The hollow lower arm of our robot has a round port, 56 mm across, through its side wall. Close it so that nothing gets in among the cables inside, and so that it can be opened with a hand tool.

Around the port is a flat ring, left as cast, which reaches out to 96 mm diameter. It forms the bottom of a round recess more than 30 mm deep, so the cover must fit within that 96 mm and be reached from straight ahead. The arm's wall at the ring is 18 mm thick.

There is no load except the part's own weight while the arm swings. Dust and splashes are usual; no grease reaches this place. Production is 150 arms a year, with one port in each.

A plain disc is enough here: 2 mm S235 sheet, cut by laser and painted. Nothing presses on it, and the disc weighs only about 100 g.

Its diameter is 92 mm. That leaves 2 mm all round inside the recess, room for the casting's roughness, and covers 18 mm of the ring beyond the port's edge.

Two M6 screws opposite each other, on a 38 mm radius, hold it. On that radius 7 mm of iron remains between thread and port, and the screw heads stay inside the disc's edge. Both screws face straight out of the recess, so a long hex key reaches them. There is no gasket: the ring is as cast, and the wide overlap only has to keep dirt and splashes off the cables.

The part in CadQuery (millimetres):

```python
"""Port cover."""

import cadquery as cq

CLEARANCE = {3: 3.4, 4: 4.5, 5: 5.5, 6: 6.6, 8: 9, 10: 11, 12: 13.5, 16: 17.5}

result = (
    cq.Workplane("XY")
    .circle(46)
    .extrude(2)
    .faces(">Z")
    .workplane(origin=(0, 0, 2))
    .polarArray(38, 20, 360, 2)
    .hole(CLEARANCE[6])
)
```
